- Two of these carry a robot arm on a sheet-metal hull, 170 mm apart; 200 are needed a year.
- Datum: the middle of the member's length, at the underside of the deck. y runs across the hull, x along it.
- Hull walls: 1.5 mm steel, inner faces at y = ±138.5.
- The deck, 1.5 mm sheet, lies on top and carries nothing itself.
- Eight M4 screws come down through the arm's plate and the deck, at x = ±7 and y = ±65 and ±91. They reach 4.5 mm below the datum.
- Load: about 1,000 N up or down on the eight screws together, from the arm's 157 N m peak and its weight.
- Cables pass 22 mm below the deck.
- Inside the hull: dry, some dust.

About 1,000 N has to cross a 277 mm gap between thin walls, under a deck that can't carry it. A steel channel does this with no folding: S235, 35 x 18 mm and 4 mm thick, sawn to 277 mm and welded to both walls. Its web lies up against the deck, and its legs point down and end 4 mm above the cables.

The web's thickness comes from the screws. They reach 4.5 mm below the deck, so a 4 mm web gives M4 a full diameter of thread and needs no nuts.

Half the load acts on each side, on average 60.5 mm from the wall: 500 N x 60.5 mm = 30 N m. With two screw holes taken out, the section modulus is about 560 mm³, so the legs see 54 N/mm², under a quarter of the steel's yield. The eight holes are drilled and tapped in a jig.

The part in CadQuery (millimetres):

```python
"""Cross member."""

import cadquery as cq

SHEET = 1.5
HULL_Y = 140
MEMBER_W = 35
MEMBER_H = 18
MEMBER_T = 4
PLATE_BOLTS = [(dx, s * y) for dx in (-7, 7) for y in (65, 91) for s in (-1, 1)]

WALL_Y = HULL_Y - SHEET


def make_cross_member():
    """Steel channel, drawn upside down and along x, which is the brief's y; it is welded in with its web, z = 0, up against the deck and its legs, +z, down."""
    w = MEMBER_W / 2
    member = (
        cq.Workplane("YZ")
        .polyline([(-w, 0), (-w, MEMBER_H), (MEMBER_T - w, MEMBER_H), (MEMBER_T - w, MEMBER_T), (w - MEMBER_T, MEMBER_T),
                   (w - MEMBER_T, MEMBER_H), (w, MEMBER_H), (w, 0)])
        .close()
        .extrude(WALL_Y, both=True)
    )
    bolt_holes = (
        cq.Workplane("XY")
        .pushPoints([(y, x) for x, y in PLATE_BOLTS])
        .circle(4 / 2)
        .extrude(MEMBER_T)
    )
    return member.cut(bolt_holes)


result = make_cross_member()
```
